This is the white underside of a serving robot's tray, which carries 5 kg and a hand's 100 N on its rim. Datum is the tray's centre at the light strips' mid height. The black top's rim, 382 mm wide, 197 mm to the rear and 191 mm to the front, ends 2.5 mm up, and 17 mm higher beside the column; its floor's underside is 1.5 mm up. Two 15 mm square beams run in from the front, 40.5 mm to each side, their undersides 19.5 mm down. Cross bars lie on them 65 mm ahead and 115 mm behind, undersides 4.5 mm down. At each bar, M4 heads 2.2 mm high sit under the beams, and the top's screw bosses end 9.5 mm down, at the middle and 118 mm to each side. Light guides 5 mm high lie in the rim: 200 mm long behind, 220 mm at each side. Their lead, 4 mm thick with an 8 mm plug, comes in between the beams. The column needs a notch in front, 194 mm wide, whose back lies 149 mm ahead of the centre. 6,000 a year.

The beams set the depth. Under them come 2.2 mm of screw head, 0.8 mm of air and a 2.5 mm wall, so the flat underside lies 25 mm down. From there it sweeps up to the rim, which makes the tray look thin and gives the ABS moulding its draft. It parts on the rim.

A hand on the rim presses on the top's floor between the bars. Ribs on both sides rise to that floor and carry it; two more on each side end under the cross bars.

Six wells lead screws up to the top's bosses, so the top needs no hole. Four drains of 9 mm sit under the beams' M4 screws. They let a 7.6 mm head and its driver through, and let water out.

A wall closes the hollow along the column's notch up to the top's floor, with a mouth for the beams. That mouth and the rim's three notches for the lights have leaning ends, so that the mould's halves shut on each other without scraping.

Beside the column the wall rises with the rim, and ends about 0.2 mm under the top all along. A wall that ended 1.3 mm up everywhere would leave the hollow under that lip open to the notch, about 10 mm wide and 20 mm high on each side.

The model, in CadQuery:

```python
"""Tray bottom."""

import math
import cadquery as cq

WALL = 2.5
SHUT_OFF = 4
TRAY_A, TRAY_REAR, TRAY_FRONT = 191.5, (198, 2.7), (192, 3)
TRAY_FLOOR, TRAY_SEAM, TRAY_DEPTH = 4, 2.5, 25
LIP, LIP_FROM, LIP_TO = 17, -146, -170  # the lip rises between these two y
# Underside of the tray's top, from the middle outward: inset, z, share of the lip
TRAY_TOP_INSIDE = [(20, 1.5, 0), (15.8, 2.1, 0.04), (12.5, 3.7, 0.3), (10.3, 5.4, 0.68), (8.8, 6.4, 0.93), (7.2, 6.8, 1), (5.5, 6.4, 1), (4.3, 5.5, 1), (3.5, 4.1, 1), (3.1, TRAY_SEAM, 1)]
TRAY_UNDER = [(62, -TRAY_DEPTH, 0), (47, -24.1, 0), (33, -21.6, 0), (21, -17.6, 0.02), (12, -13, 0.08), (5.4, -8.4, 0.22), (2.2, -5, 0.45), (0.8, -2, 0.7), (0.25, 0.4, 0.88), (0, TRAY_SEAM, 1)]
REAR_LIGHT_X = 100
SIDE_LIGHT_Y = (-90, 130)
LIGHT_PLAY = 0.2
TRAY_NOTCH_Y, TRAY_NOTCH = -194, (97, 45)  # half width, depth
FRONT_WALL_TOP, FRONT_WALL_GAP = 26, 0.2  # the wall is drawn up past the lip, then cut off this far under the top
UPRIGHT = (20, 40, 4)
UPRIGHT_X = 58
INNER_X = UPRIGHT_X - UPRIGHT[0] / 2
CROSS_BAR, CROSS_BAR_YS, TRAY_SCREW_XS = (260, 40, 6), (-65, 115), (118, 0, -118)
BEAM = (15, 15)
BEAM_TOP = TRAY_FLOOR - WALL - CROSS_BAR[2]
BEAM_X = INNER_X - BEAM[0] / 2
TRAY_BOSS_END = -9.5
DRAIN = 9
TRAY_RIBS = {-110: 148, -20: 166, 25: 166, 70: 160}  # y, reach
SIDES = (1, -1)


def leaning(height):
    """How far a shut-off edge leans over a height."""
    return height * math.tan(math.radians(SHUT_OFF))


def rod(at, d, start, end, draft=0):
    """A round bar between two depths below a place, d across at start; with draft it widens toward end."""
    x, y, z = at
    length, r = end - start, d / 2
    top, down = cq.Vector(x, y, z - start), cq.Vector(0, 0, -1)
    if draft:
        return cq.Solid.makeCone(r, r + length * math.tan(math.radians(draft)), length, top, down)
    return cq.Solid.makeCylinder(r, length, top, down)


def well(at, bore, depth):
    """A sunk screw seat whose floor stands on a place and which opens downward."""
    return rod(at, bore + 4, 0, depth, 1)


def well_room(at, bore, depth, floor, hole):
    return [rod(at, bore, floor, depth + 10, 1), rod(at, hole, -1, floor + 1)]


def rib(start, end, y, tip, root):
    """A drafted rib along x between two points of the plan, from its tip to its root."""
    length, grow = abs(end - start), abs(root - tip) * math.tan(math.radians(0.6))
    return (
        cq.Workplane("XY", origin=(0, 0, tip))
        .rect(length, 1.2)
        .workplane(offset=root - tip)
        .rect(length + 2 * grow, 1.2 + 2 * grow)
        .loft(ruled=True)
        .translate(((start + end) / 2, y, 0))
        .val()
    )


def within(body, solids):
    return [piece for solid in solids for piece in solid.intersect(body).Solids()]


def oval(a, b, n, front, count):
    """Points of the left half of a full oval, front to rear; front: (b, n) of that half."""
    points = []
    for k in range(count + 1):
        across, along = math.sin(math.pi * k / count), -math.cos(math.pi * k / count)
        length, power = front if along < 0 else (b, n)
        r = (abs(across) ** power + abs(along) ** power) ** (-1 / power)
        points.append((a * r * across * (0 < k < count), length * r * along))
    return points


def ring(half):
    """A closed curve through the points of its left half and their mirror images."""
    edges = []
    for points, way in (([cq.Vector(*p) for p in half], 1), ([cq.Vector(-p[0], *p[1:]) for p in half[::-1]], -1)):
        ends = [cq.Vector(way * abs(points[1].x), 0, 0), cq.Vector(-way * abs(points[-2].x), 0, 0)]
        edges.append(cq.Edge.makeSpline(points, tangents=ends, parameters=list(range(len(points))), scale=False))
    return cq.Wire.assembleEdges(edges)


def skin(*runs):
    """A solid lofted smoothly through each run of rings and straight from run to run; flat at both ends."""
    lofts = [run[k : k + 4] for run in runs for k in range(0, len(run) - 1, 3)] + [[a[-1], b[0]] for a, b in zip(runs, runs[1:])]
    # only the flanks of each loft, not its flat ends
    faces = [face for rings in lofts for face in cq.Solid.makeLoft(rings, len(rings) == 2).Faces() if face.geomType() != "PLANE"]
    caps = [cq.Face.makeFromWires(runs[0][0]), cq.Face.makeFromWires(runs[-1][-1])]
    return cq.Solid.makeSolid(cq.Shell.makeShell(faces + caps)).fix()


def beneath(profile, depth):
    """A profile (inset, z, ...) that runs from the middle outward, moved down and in by depth; both ends stay square."""
    moved = []
    for k, (inset, z, *rest) in enumerate(profile):
        a, b = profile[max(k - 1, 0)], profile[min(k + 1, len(profile) - 1)]
        run, rise = (1, 0) if k == 0 else (a[0] - b[0], b[1] - a[1])
        length = math.hypot(run, rise)
        if k == len(profile) - 1:
            moved.append((inset - depth * length / rise, z, *rest))
        else:
            moved.append((inset - depth * rise / length, z - depth * run / length, *rest))
    return moved


def tray_oval(inset, stretch=0):
    return oval(TRAY_A - inset, TRAY_REAR[0] - inset - stretch * max(inset - 6, 0), TRAY_REAR[1], (TRAY_FRONT[0] - inset, TRAY_FRONT[1]), 60)


def tray_ring(inset, z, share=0, stretch=0):
    lifts = [min(max((y - LIP_FROM) / (LIP_TO - LIP_FROM), 0), 1) for _, y in tray_oval(0)]
    return ring([(x, y, z + share * LIP * t * t * (3 - 2 * t)) for (x, y), t in zip(tray_oval(inset, stretch), lifts)])


def tray_under(depth):
    """Rings of the tray's underside, which runs out flatter toward the rear."""
    return [tray_ring(*p, stretch=0.5) for p in beneath(TRAY_UNDER, -depth)]


def crown(width, height, n, tuck):
    """Points (x, height) of a full arch whose lowest share, tuck, is cut off, so that its flanks keep their draft."""
    foot = (1 - tuck**n) ** (1 / n)
    start, points = math.atan2(tuck, foot), []
    for k in range(17):
        turn = start + (math.pi - 2 * start) * k / 16
        r = (abs(math.cos(turn)) ** n + math.sin(turn) ** n) ** (-1 / n)
        points.append((width * r * math.cos(turn) / foot, height * (r * math.sin(turn) - tuck) / (1 - tuck)))
    return points


def arch(width, depth, y, z):
    """The plan of the column's back at a level, from the line y rearward."""
    points = [cq.Vector(x, y + h, z) for x, h in crown(width, depth, 4, 0.25)]
    back = cq.Edge.makeSpline(points, parameters=list(range(len(points))))
    return cq.Wire.assembleEdges([back, cq.Edge.makeLine(points[-1], points[0])])


BEAM_SCREWS = [(x, y) for x in (BEAM_X, -BEAM_X) for y in CROSS_BAR_YS]
TRAY_SCREWS = [(x, y) for x in TRAY_SCREW_XS for y in CROSS_BAR_YS]


def tray_notch(low, high, grow):
    """The notch for the column between two levels, grown by so much at each."""
    sections = [arch(TRAY_NOTCH[0] + g, TRAY_NOTCH[1] + g, TRAY_NOTCH_Y, z) for g, z in zip(grow, (low, high))]
    return cq.Solid.makeLoft(sections, True)


def tray_mouth():
    """Beams, plug and lead pass the bottom's front wall here."""
    x, low, high = INNER_X + 2, -30, 5
    wide = x + leaning(high - low)
    return (
        cq.Workplane("XZ", origin=(0, -130, 0))
        .polyline([(-x, low), (x, low), (wide, high), (-wide, high)])
        .close()
        .extrude(70)
        .val()
    )


def light_notch(side):
    """The room for a light guide in the bottom's rim, behind (0), left (1) or right (-1); its ends lean."""
    start, end = SIDE_LIGHT_Y if side else (-REAR_LIGHT_X, REAR_LIGHT_X)
    low, high = -TRAY_SEAM, 2 * TRAY_SEAM
    wide = LIGHT_PLAY + leaning(high - low)
    section = [(start - LIGHT_PLAY, low), (end + LIGHT_PLAY, low), (end + wide, high), (start - wide, high)]
    if side:
        return cq.Workplane("YZ", origin=(side * 140, 0, 0)).polyline(section).close().extrude(side * 160)
    return cq.Workplane("XZ", origin=(0, 160, 0)).polyline(section).close().extrude(-140)


TRAY_WELLS = [(x, y, TRAY_BOSS_END) for x, y in TRAY_SCREWS]
TRAY_DRAINS = [(x, y, -TRAY_DEPTH + WALL + 1) for x, y in BEAM_SCREWS]
WALL_FOOT = -TRAY_DEPTH - 1


def make_tray_bottom():
    """Its ribs bear the top and the bars; the beams' screws are reached through its four drains."""
    core = skin(tray_under(WALL / 2), [tray_ring(WALL / 2, 30)])
    ribs = [(y, reach, TRAY_FLOOR - WALL) for y, reach in TRAY_RIBS.items()] + [(y, TRAY_SCREW_XS[0] - 4.5, BEAM_TOP) for y in CROSS_BAR_YS]
    ribs = [rib(side * (INNER_X + 5), side * reach, y, top, -TRAY_DEPTH) for side in SIDES for y, reach, top in ribs]
    wall = tray_notch(WALL_FOOT, FRONT_WALL_TOP, (3.4, 2.5)).cut(tray_mouth())
    under_top = skin([tray_ring(*p) for p in beneath(TRAY_TOP_INSIDE, FRONT_WALL_GAP)], [tray_ring(0, TRAY_SEAM - FRONT_WALL_GAP, 1)], [tray_ring(0, -40)])

    inside = within(core, ribs + within(under_top, wall.Solids()) + [well(place, 7.6, 20) for place in TRAY_WELLS])
    holes = [cut for place in TRAY_WELLS for cut in well_room(place, 7.6, 20, WALL, 3.9)] + [rod(place, DRAIN, 0, 5, 1) for place in TRAY_DRAINS]
    part = (
        cq.Workplane(obj=skin(tray_under(0), tray_under(WALL)[::-1]))
        .union(cq.Workplane().newObject(inside))
        .cut(cq.Workplane(obj=tray_notch(WALL_FOOT, FRONT_WALL_TOP, (0.9, 0))))
        .cut(cq.Workplane().newObject(holes))
    )
    inner_rim = cq.Workplane(obj=cq.Solid.extrudeLinear(tray_ring(10, -10), [], cq.Vector(0, 0, 20)))
    for side in (0, 1, -1):
        part = part.cut(light_notch(side).cut(inner_rim))
    return part


result = make_tray_bottom()
```
